The three rod heaters under a furnace's hearth run in series on 19 V and draw 145 A, and this winding supplies them from a transformer whose primary has 108 turns on 230 V. It lies on an insulating barrier measuring 106.2 x 162 mm, with 21 mm corner radii and 105 mm high, in a core window of the same height; from the barrier's side to the core's outer limb there are 16.9 mm. Cabinet fans cool the coil, a thermal switch taped to its outside opens at 130 °C, and 20 windings are needed a year.

Low voltage at high current means few, thick turns: 108 × 19 / 230 = 8.9, so I wind nine, which give 19.2 V unloaded.

The copper gets most of the room there is. A build of 14 mm leaves 2.9 mm to the outer limb, enough for a coil that bulges a little on its flat sides. The height is 95 mm, 5 mm short of the barrier at each end, so that the surface path over the barrier to the mains winding stays long. Each turn then has 14 × 95 / 9 = 148 mm² of space, and 145 A makes about 1 A/mm² before insulation and gaps are counted.

Outside, the winding measures 134.2 x 190 mm with 35 mm corner radii, and the conductor's tightest bend is the barrier's 21 mm. It is wound over the barrier and impregnated with varnish, which stops the turns from humming and carries their heat to the surface.

The part in CadQuery (millimetres):

```python
"""Bottom secondary."""

import cadquery as cq

BOTTOM_TX = (70, 120, -160)
FORMER_T = 2
BARRIER_T = 2
FORMER_PLAY, FORMER_R, COIL_MARGIN, COIL_CLEAR = 0.2, 3, 5, 1
COIL_LAYERS = ("former", "primary", "barrier", "secondary")


def coil_layer(tongue, layer):
    """From and to, out from the former's bore."""
    build, k = tongue // 4 - FORMER_T - COIL_CLEAR, COIL_LAYERS.index(layer)
    builds = (FORMER_T, build, BARRIER_T, build)
    return sum(builds[:k]), sum(builds[:k + 1])


def coil(tongue, stack, _, layer):
    inner, outer = coil_layer(tongue, layer)
    height = 2 * (0.75 * tongue - (COIL_MARGIN if layer in ("primary", "secondary") else 0))

    def block(out):
        return (
            cq.Workplane("XY")
            .box(tongue + FORMER_PLAY + 2 * out, stack + 2 * (FORMER_R + out), height)
            .edges("|Z")
            .fillet(FORMER_R + out)
        )

    return block(outer).cut(block(inner))


result = coil(*BOTTOM_TX, "secondary")
```
